Four glass vials wait in this rack for a robot that grips them by their caps. Datum: the centre of its underside on the tray, z up.

1. Vials are 17 mm across with round bottoms. Their axes are at (9.5, -27), (-9.5, -9), (9.5, 9) and (-9.5, 27).
2. The cap's underside is 77 mm above the vial's bottom and must stand at z = 99, within 0.5 mm.
3. A separate plate with four holes is welded on at z = 88 and steadies the vials.
4. Two fixed blocks, 14 × 10 mm and 18 mm high, stand at (19.6, 33.8) and (-19.6, -33.8). The rack drops between them.
5. The next rack's centre is 77.5 mm away in y; in x there are 30 mm to each side.
6. Solvent drips; washed often. 600 a year.

The cap height sets the floor. A vial resting in a 6 mm hole sinks about 0.5 mm into it, so the floor's top is at 22.5 mm and the caps stand at 99. The hole centres the round bottom. A standing vial closes it, so spills drain only through an empty seat: when a vial is lifted out, or at the wash.

The rack is 52 × 76.4 mm at the top, 1.1 mm short of its neighbour's pitch. Notches of 13 × 9 mm at two opposite corners clear the fixed blocks by 0.3 to 0.5 mm. The staggered vials leave just those corners empty, so the notches can run the full height.

Polypropylene resists the solvents and welds well to a plate of its own kind. The body is injection-moulded with 1.8 mm walls and 0.6° of draft, wider at the top. It is open above, and hollow below the 2 mm floor, so that no thick section shrinks and lifts the vials out of line.

The part in CadQuery (millimetres):

```python
"""Rack."""

import math
import cadquery as cq

DRAFT_ANGLE = 0.6  # of the mouldings
DRAFT = math.tan(math.radians(DRAFT_ANGLE))
RACK_W = 52
RACK_L = 76.4
RACK_H = 88
RACK_WALL = 1.8
RACK_PLATE = 2
RACK_STAGGER = 19
RACK_PITCH = 18
RACK_FLOOR_Z = 20.5
RACK_NOTCH = (13, 9)
RACK_PLACES = [(RACK_STAGGER / 2 * (-1) ** k, RACK_PITCH * (k - 1.5)) for k in range(4)]


def taper(*sections):
    return cq.Workplane("XY").placeSketch(*sections).loft(ruled=True)


def rack_plan(z, inset):
    """The rack's plan, notched for the locators at two corners."""
    s = inset + DRAFT * max(RACK_H - z, 0)
    x, y, r = RACK_W / 2 - s, RACK_L / 2 - s, 0.8 if inset else 2
    half = [(x, -y), (x, y - RACK_NOTCH[1]), (x - RACK_NOTCH[0], y - RACK_NOTCH[1]), (x - RACK_NOTCH[0], y)]
    corners = half + [(-a, -b) for a, b in half]

    def inner(v):
        """Whether a vertex lies inside the plan's bounding rectangle."""
        vx, vy, _ = v.toTuple()
        return abs(vx) < x - 0.01 and abs(vy) < y - 0.01

    return (
        cq.Sketch()
        .polygon(corners + corners[:1])
        .vertices()
        .filter(inner)
        .fillet(2 if inset else 0.3)
        .reset()
        .vertices()
        .filter(lambda v: not inner(v))
        .fillet(r)
        .reset()
        .moved(cq.Location((0, 0, z)))
    )


def rack_body():
    """The rack's outside, with the hollow under its floor."""
    body = taper(rack_plan(0, 0), rack_plan(RACK_H, 0))
    return body.cut(taper(rack_plan(0, RACK_WALL), rack_plan(RACK_FLOOR_Z, RACK_WALL + 2 * DRAFT * RACK_FLOOR_Z)))


# the vials' seats
seats = (
    cq.Workplane("XY", origin=(0, 0, RACK_FLOOR_Z))
    .pushPoints(RACK_PLACES)
    .circle(6 / 2)
    .extrude(RACK_PLATE)
)

result = (
    rack_body()
    .cut(taper(rack_plan(RACK_FLOOR_Z + RACK_PLATE, RACK_WALL), rack_plan(RACK_H, RACK_WALL)))
    .cut(seats)
)
```
